- Job: the thread for an M3 screw that holds a plastic terminal cover on an epoxy casting. The screw is undone whenever an inspector opens the cover.
- The screw reaches 5 mm below the casting's surface and is tightened lightly, about 0.3 N·m.
- The cover's column stands on the resin round the part, as a ring of 6.5 mm bore. The part must stay inside that bore and flush with the surface.
- Its axis is 5.5 mm from the casting's front face, and at least 2 mm of resin must remain there. The casting is 24 mm deep at this point.
- It is screwed to a mould plate and cast in; the thread must stay free of resin.
- Quantity: 6,000 a year.

With 0.3 N·m on an M3 the screw pulls with about 500 N, and since the column stands on the resin, this tries to draw the insert out. A brass body 6 mm across and 11 mm long has about 200 mm² of side, so the resin sees some 2.5 MPa in shear. A diameter over 6.5 mm would reach under the column; at 6 mm, 2.5 mm of resin remains in front.

It is turned from bar and knurled against turning. Near the bottom a groove 2 mm wide and 0.7 mm deep locks it lengthwise. The M3 thread is 7 mm deep, 2 mm more than the screw needs, and stops where the groove begins, so the thinnest wall is about 1 mm round the plain drill hole. The hole ends at 8.5 mm and is blind, which keeps resin out from below. Rims are broken by 0.3 mm.

The model, in FreeCAD:

```python
"""Cover insert."""

import FreeCAD as App
import Part
from FreeCAD import Vector

SEAL_THREAD = 3
COVER_INSERT = (6, 11, SEAL_THREAD, 7, 2.5, 8.5)
ANCHOR_W = 2
ANCHOR_DEPTH = 0.7
ANCHOR_LAND = 2
EDGE_BREAK = 0.3
d, length, thread, tapped, drill, drilled = COVER_INSERT

part = Part.makeCylinder(d / 2, length, Vector(0, 0, -length))
rims = [e for e in part.Edges if isinstance(e.Curve, Part.Circle)]
part = part.makeChamfer(EDGE_BREAK, rims)

anchor_base = Vector(0, 0, ANCHOR_LAND - length)
anchor = Part.makeCylinder(d, ANCHOR_W, anchor_base).cut(
    Part.makeCylinder(d / 2 - ANCHOR_DEPTH, ANCHOR_W, anchor_base)
)
part = part.cut(anchor)

part = part.cut(Part.makeCylinder(drill / 2, drilled, Vector(0, 0, -drilled)))
part = part.cut(Part.makeCylinder(thread / 2, tapped, Vector(0, 0, -tapped)))

result = part
Part.show(result)
```
